House the control board, stop button and run switch at the rear of a robot's left drive unit. Datum: middle of the box's back; x rearward, y down, z away from the plate it hangs on, in mm.
- The plate lies at z −7.5. It has M4 threads at x −20 and 50, y ±84, and bolt heads 4.4 high behind the box.
- With only the lower rear screw out, the box must draw off to the rear.
- Board 76 × 116, screws 66 × 106 apart, centred at x −14; at least 6 free behind it.
- Rear: stop button for a 22.3 hole at y −40, z 22; toggle for 12.2 at y 10, z 18.
- Front: four M12 cable glands.
- A sealed lid, with M4 screws at x ±63, y ±70.
- A bolt ends at x −38, y −78, z 10.
- Rain, mud, warm gearbox nearby; 25 a year.

Lugs, bosses and holes on several sides, at 25 a year, suit printing in nylon powder: no mould, and no supports to remove. PA12 is tough enough for a button that gets hit, and is painted.

The body is 140 × 154 × 45 mm with 3 mm walls, and its top at y −77 passes under the bolt. The rear wall is 5 mm, as it takes the blows on the stop button.

The lugs hold the back 7.5 mm off the plate, clear of the bolt heads. Three are forks, 5.4 mm wide and open to the front, which slide onto 5 mm shoulder screws. The fourth has a plain hole for an M4 screw. With that one out, the box moves 12 mm rearward and is free.

Four bosses hold the board 7 mm off the back wall. At the rim, 13.5 mm pads take heat-set M4 inserts, since threads in nylon would wear when the lid is opened often.

The model, in CadQuery:

```python
"""Left control box."""

import math
import cadquery as cq

LEFT = -1
RIGHT = 1
SIDES = (LEFT, RIGHT)
CLEAR = {3: 3.4, 4: 4.5, 5: 5.5, 6: 6.6, 8: 9, 10: 11}
CORNER_PAD = 13.5
CASE_SIZE = (140, 154)
CASE_DEEP = 45
CASE_WALL = 3
CASE_FOOT = 7.5
CASE_ROUND = 5
SWITCH_WALL = 5
CASE_SCREW, CASE_FORKS, CASE_LUG, SHOULDER = (50, -84), [(-20, -84), (-20, 84), (50, 84)], (12, 9.8), (5, 10)
CASE_FEET = [CASE_SCREW, *CASE_FORKS]
CASE_CORNERS = [(a * 63, b * 70) for a in SIDES for b in SIDES]
CASE_GLANDS, CASE_GLAND_DEEP, GLAND_HOLE = (-50, -17, 17, 50), 22, 12.2
STOP_AT = (40, 22)
STOP_HOLE = 22.3
TOGGLE_AT = (-10, 18)
TOGGLE_HOLE = 12.2
BOARD_X = -14
BOARD_RISE = 10
BOARD_HOLES = [(a * 33, b * 53) for a in SIDES for b in SIDES]
PILOT_29, INSERT_HOLE = 2.3, {4: 5, 5: 6}  # for tapping screws 2.9 and heat-set inserts


def shifted(points, by):
    return [(x + by[0], y + by[1]) for x, y in points]


def rim_pads(corners, corner=3):
    """A pad round each screw, as high as the box's wall."""
    return (
        cq.Workplane("XY")
        .pushPoints(corners)
        .rect(CORNER_PAD, CORNER_PAD)
        .extrude(CASE_DEEP)
        .edges("|Z")
        .fillet(corner)
    )


def case_lugs():
    """The feet: one with a round hole, the others forked."""
    foot = cq.Workplane("XY", origin=(0, 0, -CASE_FOOT))
    lugs = (
        foot.pushPoints([(x, y - math.copysign(CASE_LUG[0] / 2, y)) for x, y in CASE_FEET])
        .slot2D(2 * CASE_LUG[0], CASE_LUG[0], 90)
        .extrude(CASE_LUG[1])
    )
    screw = foot.pushPoints([CASE_SCREW]).circle(CLEAR[4] / 2).extrude(CASE_LUG[1])
    slot = SHOULDER[0] + 0.4
    forks = (
        foot.pushPoints(shifted(CASE_FORKS, (-CASE_LUG[0] / 2, 0)))
        .slot2D(CASE_LUG[0] + slot, slot)
        .extrude(CASE_LUG[1])
    )
    return lugs.cut(screw).cut(forks)


def make_right_control_box():
    board_holes = shifted(BOARD_HOLES, (BOARD_X, 0))
    pocket = (
        cq.Workplane("XY", origin=(0, 0, CASE_WALL))
        .rect(CASE_SIZE[0] - 2 * CASE_WALL, CASE_SIZE[1] - 2 * CASE_WALL)
        .extrude(CASE_DEEP)
    )
    switch_wall = cq.Workplane("XY", origin=(CASE_SIZE[0] / 2 - SWITCH_WALL, 0, 0)).box(
        SWITCH_WALL - 1, CASE_SIZE[1] - 4 * CASE_WALL, CASE_DEEP, centered=(False, True, False)
    )
    posts = cq.Workplane("XY").pushPoints(board_holes).circle(3.5).extrude(BOARD_RISE)
    case = (
        cq.Workplane("XY")
        .rect(*CASE_SIZE)
        .extrude(CASE_DEEP)
        .edges("|Z")
        .fillet(CASE_ROUND)
        .cut(pocket)
        .union(rim_pads(CASE_CORNERS, CASE_ROUND))
        .union(switch_wall)
        .union(case_lugs())
        .union(posts)
    )
    return (
        case.copyWorkplane(cq.Workplane("XY", origin=(0, 0, BOARD_RISE)))
        .pushPoints(board_holes)
        .hole(PILOT_29, 8.7)
        .copyWorkplane(cq.Workplane("XY", origin=(0, 0, CASE_DEEP)))
        .pushPoints(CASE_CORNERS)
        .hole(INSERT_HOLE[4], 9)
        .copyWorkplane(cq.Workplane("YZ", origin=(-CASE_SIZE[0] / 2, 0, CASE_GLAND_DEEP)))
        .pushPoints([(y, 0) for y in CASE_GLANDS])
        .circle(GLAND_HOLE / 2)
        .cutBlind(CASE_WALL)
        .copyWorkplane(cq.Workplane("YZ", origin=(CASE_SIZE[0] / 2, 0, 0)))
        .pushPoints([STOP_AT])
        .hole(STOP_HOLE, SWITCH_WALL)
        .copyWorkplane(cq.Workplane("YZ", origin=(CASE_SIZE[0] / 2, 0, 0)))
        .pushPoints([TOGGLE_AT])
        .hole(TOGGLE_HOLE, SWITCH_WALL)
    )


piece = make_right_control_box()

result = piece.mirror("XZ")
```
